Each shoe of our scooter clutch swings on one pin, fixed in a plate at its upper end only. There are three per clutch, so 300,000 a year.

Measure down from the plate's underside. The plate is 3.2 mm thick with an 8.0 mm hole, and 4 mm is free above it. The shoe's boss lies between 4.4 and 17.5 mm, with an 8.0 mm bore that opens to 9.2 mm at the top. Under it come a 1 mm washer, 8 × 14 mm, and a size 6 E-clip to DIN 6799, 0.7 mm thick. A moving sheave comes up to 21.8 mm.

At 8,500 rpm the shoe pulls outward with about 1,000 N at the middle of its boss, 10.95 mm down. The shoe swings a few degrees at each start. The pin must never loosen, and the shoe must not rub on the plate.

Bending decides this pin. At the plate's face the moment is 1,000 × 10.95 = 10,950 N mm, and a 7.9 mm section sees 226 MPa if nothing else helps. So the pin keeps its full 7.9 mm through the plate, with no smaller spigot.

A collar, 14 mm across and 4 mm deep, bears on the plate and shares that moment. Below it the lever is only 6.95 mm, or 144 MPa, and a 0.8 mm root radius softens the corner. The boss's wider mouth leaves room for that radius. The collar also holds the shoe off the plate, with 0.4 mm of end play.

C10C wire can be cold headed at this volume and stays soft enough to rivet. The tail is set to a head 11.5 mm across and 1 mm high. Only the clip's groove is turned: 6 mm across and 0.75 mm wide, from 18.5 mm down. The pin ends at 20.7 mm, 1.1 mm short of the sheave. Wear of the soft shank needs testing.

The part in CadQuery (millimetres):

```python
"""Pivot pin."""

import math

import cadquery as cq

PLATE_T = 3.2
PLATE_Z = 54
SHOE_Z = 36.5
PIVOT_HEAD_D, PIVOT_HEAD_H, PIVOT_COLLAR_D, PIVOT_COLLAR_H = 11.5, 1, 14, 4
PIVOT_D, PIVOT_L, PIVOT_ROOT = 7.9, 20.7, 0.8
WASHER_T = 1
CLIP_GROOVE = 6
CLIP_SLOT = 0.75
CLIP_Z = SHOE_Z - WASHER_T - CLIP_SLOT


def ring(outer, bore, length):
    return cq.Workplane("XY").circle(outer / 2).circle(bore / 2).extrude(length)


def rivet_tail(spigot, head_d, head_h, riveted):
    """The end of a pin that passes through the drive plate: as riveted, or straight with the same volume."""
    head = (
        cq.Workplane("XY", origin=(0, 0, PLATE_T))
        .circle(head_d / 2)
        .extrude(head_h)
        .faces(">Z")
        .edges()
        .fillet(0.7 * head_h)
    )
    tail = cq.Workplane("XY").circle(spigot / 2).extrude(PLATE_T).union(head)
    if riveted:
        return tail
    length = tail.val().Volume() / (math.pi * (spigot / 2) ** 2)
    return cq.Workplane("XY").circle(spigot / 2).extrude(length)


riveted = True

tail = rivet_tail(PIVOT_D, PIVOT_HEAD_D, PIVOT_HEAD_H, riveted)
pin = (
    cq.Workplane("XY")
    .circle(PIVOT_COLLAR_D / 2)
    .extrude(-PIVOT_COLLAR_H)
    .union(cq.Workplane("XY").circle(PIVOT_D / 2).extrude(-PIVOT_L))
)
pin = (
    pin.edges("%CIRCLE")
    .edges(cq.selectors.RadiusNthSelector(0))
    .edges(">Z")
    .fillet(PIVOT_ROOT)
)
pin = pin.faces("<Z").edges().chamfer(0.4)
pin = pin.cut(ring(PIVOT_COLLAR_D, CLIP_GROOVE, CLIP_SLOT).translate((0, 0, CLIP_Z - PLATE_Z)))

result = pin.union(tail)
```
